This pin joins a moving eye to a cast fork in a palletizing robot, and 600 are needed a year. From the fork's middle, its cheeks reach from 37 to 74 mm on each side and are bored 50 mm, with six M8 threads on a 70 mm circle in each outer face; the eye carries two taper bearings of 40 mm bore that reach 22 mm each way, with lip seals of 50 mm bore from 23 to 31 mm, and from the far side comes a flanged sleeve with a 36 mm bore, open from 23 to 71 mm, that must clamp the bearings against this pin through a shim of 36 x 45 mm, nominally 1 mm thick and picked at assembly to set their preload. The load is up to 41 kN across the pin, the eye swings on it through up to 171°, and it has to come out again for service.

The whole pin has to enter from one side, so the diameters step down: 50 mm in the near cheek, 40 through the bearings, 36 in the sleeve. The step from 50 to 40 lies 22 mm from the middle and is the shoulder that the first bearing is clamped against. A short cone on its edge leads the lip seal on. The 40 mm seat stops 1 mm short of the second bearing's outer face, so that the sleeve squeezes the bearing and not the pin.

With 20.5 kN on each bearing and support just inside the cheeks, bending is about 0.6 kN m, or 96 MPa at 40 mm diameter. Heat-treated 42CrMo4 leaves ample room for shock and wear.

All three diameters are turned in one chucking, which keeps them in line. An 88 mm flange takes the six M8 screws, and an M10 thread in its middle takes a puller.

CAD program (CadQuery, mm):

```python
"""Fork pin. Its flange bears on the near cheek at z = 0, 74 mm from the fork's middle, and the pin points toward -Z."""

import cadquery as cq

PLAY = 0.04
SLIP = 0.03
EYE_SHOULDER = 3
PIN_D, PIN_FLANGE, FORK_HALF = 50, (88, 10), 74
TAPER_BORE, TAPER_WIDE = 40, 19  # 32008
PIN_PCD = 70
BEARING_PAIR = 2 * (TAPER_WIDE + EYE_SHOULDER)
FORK_SHOULDER = FORK_HALF - BEARING_PAIR / 2
SMALL_SEAT = TAPER_BORE - SLIP
FORK_TIP = 36
PIN_END = 2 * FORK_HALF - 6
SEAT_END = FORK_SHOULDER + BEARING_PAIR - 1
BREAK, RIM_BREAK = 0.6, 1.5

tip_r, seat_r, pin_r = (FORK_TIP - PLAY) / 2, SMALL_SEAT / 2, (PIN_D - PLAY) / 2
flange_r, flange_t = PIN_FLANGE[0] / 2, PIN_FLANGE[1]

# The turned section (r, z), from the tip up
pin = (
    cq.Workplane("XZ")
    .polyline([
        (0, -PIN_END),
        (tip_r - BREAK, -PIN_END),
        (tip_r, -PIN_END + BREAK),
        (tip_r, -SEAT_END),
        (seat_r - BREAK, -SEAT_END),
        (seat_r, -SEAT_END + BREAK),
        (seat_r, -FORK_SHOULDER),
        # A cone leads the lip seal onto the pin's shoulder
        (pin_r - 1, -FORK_SHOULDER),
        (pin_r, -FORK_SHOULDER + 2),
        (pin_r, 0),
        (flange_r - BREAK, 0),
        (flange_r, BREAK),
        (flange_r, flange_t - RIM_BREAK),
        (flange_r - RIM_BREAK, flange_t),
        (0, flange_t),
    ])
    .close()
    .revolve(360, (0, 0), (0, 1))
)

# Six M8 cap screws through the flange
pin = (
    pin.faces(">Z")
    .workplane(origin=(0, 0, flange_t))
    .polarArray(PIN_PCD / 2, 0, 360, 6)
    .cboreHole(9, 14, 5)
)

# M10 puller hole: 15 of thread, then the tapping drill and its point
puller_hole = (
    cq.Workplane("XZ", origin=(0, 0, flange_t))
    .polyline([(0, -22.05), (4.25, -19.5), (4.25, -15), (5, -15), (5, 0), (0, 0)])
    .close()
    .revolve(360, (0, 0), (0, 1))
)

result = pin.cut(puller_hole)
```
